A photoelectric sensor in the front of a robot's skirt has to see whether dishes stand on a tray ahead of it. Your part holds the sensor in the sloping wall.

Heights are above the floor, distances forward from the robot's middle. The wall has a 32 mm hole centred 854 mm high and 97 mm forward, with its axis rising 6 degrees toward the front. The wall is 2.8 mm thick, curved, and leans back about 27 degrees. The tray's near rim is 837 mm high at 121 mm. Its floor is 819 mm high, with its middle at 267 mm. The beam must clear the rim and cross the middle 15 to 20 mm above the floor.

The sensor has an M18 × 1 thread 38 mm long behind a 23 mm flange, and a nut 22 mm across flats and 3 mm thick. The part is visible, and wiped daily. Build quantity: 200 a year.

The wall slopes and curves, so neither the sensor's flange nor its nut can seat on it. The pod gives them two flat, parallel faces, 29 mm apart, square to the beam. That leaves 9 mm of thread for the 3 mm nut.

The beam dips 6 degrees. From the front face, 12 mm ahead of the wall, it falls 158 × tan 6° = 17 mm to the tray's middle and passes about 17 mm above the floor there. It clears the near rim by 14 mm.

The body is 31.7 mm across, to slip through the 32 mm hole from behind. A 46 mm flange, 2 mm thick and curved like the wall, is bonded inside it and gives a 7 mm wide ring of adhesive. The bore is 18.5 mm.

With tilted faces on a curved flange, the shape is simplest to sinter, in PA12. It is filled and painted to match the skirt and wipe clean.

The part in CadQuery (millimetres):

```python
"""Sensor pod. Bonded into the sloping skirt from behind; its two faces lie square to the dish sensor."""

import math
import cadquery as cq

SKIRT_WALL = 2.8
SKIRT = [(-10, 270, -268, 272), (110, 274, -272, 276), (275, 266, -262, 274), (445, 245, -236, 263), (615, 214, -192, 237),
         (785, 170, -130, 193), (880, 140, -84, 164), (960, 115, -43, 135), (1020, 103, -23, 122), (1086, 99, -17, 119)]
SKIRT_LEVELS = [SKIRT[0][0] + (SKIRT[-1][0] - SKIRT[0][0]) * k / 30 for k in range(31)]
SKIRT_FULL, SKIRT_PROW = (2.0, 2.7), 0.09  # how full a section is in front and behind (2 is an ellipse), and how far its front draws in
SEAM_Y, SEAM_LEAN, SKIRT_DRAFT = -84, 6, 2
GLUE = 0.1
LAP_T = 2
DISH_SENSOR_Z = 854
DISH_DIP = 6  # the dish sensor looks down by this angle: over the tray's middle its beam is 17 above the tray's floor
POD_HOLE, POD_FLANGE, POD_NOSE, POD_L = 32, 46, 12, 29


def blend(rows, marks, s):
    """The row at s, on curves that pass through the given rows at their marks and never overshoot them."""
    steps = [b - a for a, b in zip(marks, marks[1:])]
    rates = [[(v - u) / h for u, v in zip(a, b)] for a, b, h in zip(rows, rows[1:], steps)]
    slopes = [rates[0], *([2 * p * q / (p + q) if p * q > 0 else 0 for p, q in zip(a, b)] for a, b in zip(rates, rates[1:])), rates[-1]]
    k = min(max(sum(m <= s for m in marks) - 1, 0), len(steps) - 1)
    t, h = (s - marks[k]) / steps[k], steps[k]
    return [(1 + 2 * t) * (1 - t) ** 2 * a + t * (1 - t) ** 2 * h * p + t * t * (3 - 2 * t) * b + t * t * (t - 1) * h * q
            for a, b, p, q in zip(rows[k], rows[k + 1], slopes[k], slopes[k + 1])]


def oval(turn, full):
    """A point of the unit oval of that fullness."""
    c, s = math.cos(turn), math.sin(turn)
    r = (abs(c) ** full + abs(s) ** full) ** (-1 / full)
    return r * c, r * s


def middle(ring):
    return sum(ring, cq.Vector()) * (1 / len(ring))


def sunk(rings, depth):
    """The rings moved in by depth, square to their surface; the first and the last stay flat."""
    count, last = len(rings[0]), len(rings) - 1

    def normal(i, k):
        a, b = max(k - 1, 0), min(k + 1, count - 1)
        return (rings[i][b] - rings[i][a]).cross(rings[min(i + 1, last)][k] - rings[max(i - 1, 0)][k]).normalized()

    way = depth * math.copysign(1, normal(last // 2, count // 2).dot(middle(rings[last // 2]) - rings[last // 2][count // 2]))
    out = [[p + normal(i, k) * way for k, p in enumerate(ring)] for i, ring in enumerate(rings)]
    for i in (0, last):
        centre, level = middle(rings[i]), middle(out[i])
        flat = (rings[i][0] - centre).cross(rings[i][count // 4] - centre).normalized()
        out[i] = [p - flat * (p - level).dot(flat) for p in out[i]]
    return out


def hull(rings, depth=0):
    """A smooth solid through the open rings, or the one that lies depth inside it. Each ring is shut by a straight line."""
    wires = []
    for ring in sunk(rings, depth) if depth else rings:
        wires.append(cq.Wire.assembleEdges([
            cq.Edge.makeSpline(ring, parameters=list(range(len(ring)))),
            cq.Edge.makeLine(ring[-1], ring[0]),
        ]))
    return cq.Solid.makeLoft(wires)


def seam_y(z):
    return SEAM_Y + z * math.tan(math.radians(SEAM_LEAN))


def skirt_point(z, turn, side):
    """A point of the front (side -1) or rear (1) half; turn runs from the left seam (0) to the right one (pi)."""
    _, half, front, rear = blend(SKIRT, [r[0] for r in SKIRT], z)
    deep = abs((rear if side > 0 else front) - seam_y(z))
    c, s = oval(turn, SKIRT_FULL[side > 0])
    return cq.Vector((half - math.tan(math.radians(SKIRT_DRAFT)) * deep * s) * c * (1 - SKIRT_PROW * s * s * (side < 0)), seam_y(z) + side * deep * s, z)


def skirt_body(side, depth=0):
    """One half of the skirt as a solid; it runs past the hem, the top and the seam."""
    return cq.Workplane(obj=hull([[skirt_point(z, math.pi * k / 28, side) for k in range(-1, 30)] for z in SKIRT_LEVELS], depth))


def facing(origin, lift):
    """The plane at origin that faces forward, tipped up by lift degrees."""
    a = math.radians(lift)
    return cq.Plane(origin=origin, xDir=(1, 0, 0), normal=(0, -math.cos(a), math.sin(a)))


POD = facing(skirt_point(DISH_SENSOR_Z, math.pi / 2, -1), SEAM_LEAN)
DISH_SEAT = facing(POD.origin + facing(POD.origin, -DISH_DIP).zDir * POD_NOSE, -DISH_DIP)
DISH_SENSOR = (23, 18.5, 48)  # flange, hole, length behind the flange

flange = (
    cq.Workplane(POD)
    .circle(POD_FLANGE / 2)
    .extrude(30, both=True)
    .intersect(skirt_body(-1, SKIRT_WALL + GLUE))
    .cut(skirt_body(-1, SKIRT_WALL + GLUE + LAP_T))
)
nose = (
    cq.Workplane(POD)
    .circle(POD_HOLE / 2 - 0.15)
    .extrude(30, both=True)
    .intersect(cq.Workplane(DISH_SEAT).rect(60, 60).extrude(-POD_L))
)
bore = cq.Workplane(DISH_SEAT).circle(DISH_SENSOR[1] / 2).extrude(1.5 * POD_L, both=True)
pod = flange.union(nose).cut(bore)

result = pod
```
